- Seals the encoder cover of a servo motor against the flat rear face of its housing, to IP67.
- Datum: the motor's axis. The cover's rim is 133 mm across and 2.5 mm wide, with a 10 mm boss at each of four M4 screws.
- The screws stand at (±36.1, ±47.9) mm.
- The rim bows between the screws: midway, the joint is about 0.3 mm wider than at the screws.
- A bearing cap 102 mm across and 1.9 mm thick lies on the same face, inside the joint.
- The machined face is 135 mm across.
- Coolant and oil outside; the seat may reach 130 °C.
- 5,000 a year.

The bow of the rim decides the thickness. At 2 mm, squeezed by 0.5 mm at the screws, the gasket still has 0.2 mm of squeeze midway. A 1 mm gasket squeezed by the same quarter would give only 0.25 mm, less than the 0.3 mm bow, and would leak there.

FKM stands both the heat and the oil. The piece is flat, so a steel-rule die cuts it from sheet in one stroke.

The outside follows the rim at 133 mm. The 104 mm opening clears the bearing cap by 1 mm all round and leaves a band 14.5 mm wide, which holds its shape while it is laid on. The four 4.5 mm screw holes lie inside the band, with 4.2 mm of rubber outside them and 5.7 mm inside.

The model, in CadQuery:

```python
"""Cover gasket."""

import math
import cadquery as cq

BRIM_D = 133
COVER_SCREW_R, COVER_SCREW_ANGLE = 60, 37
COVER_GASKET_T = 2
CAP_D = 102
CLEAR = {2.5: 2.9, 3: 3.4, 4: 4.5, 5: 5.5, 8: 9}


def polar(r, degrees):
    return r * math.cos(math.radians(degrees)), r * math.sin(math.radians(degrees))


def corners(x, y):
    return [(x, y), (-x, y), (-x, -y), (x, -y)]


COVER_SCREWS = corners(*polar(COVER_SCREW_R, 90 - COVER_SCREW_ANGLE))
COVER_GASKET_HOLES = [(CAP_D + 2, [(0, 0)]), (CLEAR[4], COVER_SCREWS)]
outside = BRIM_D
t = COVER_GASKET_T
holes = COVER_GASKET_HOLES

plate = cq.Workplane("XY").circle(outside / 2)
for d, places in holes:
    plate = plate.pushPoints(places).circle(d / 2)

result = plate.extrude(t)
```
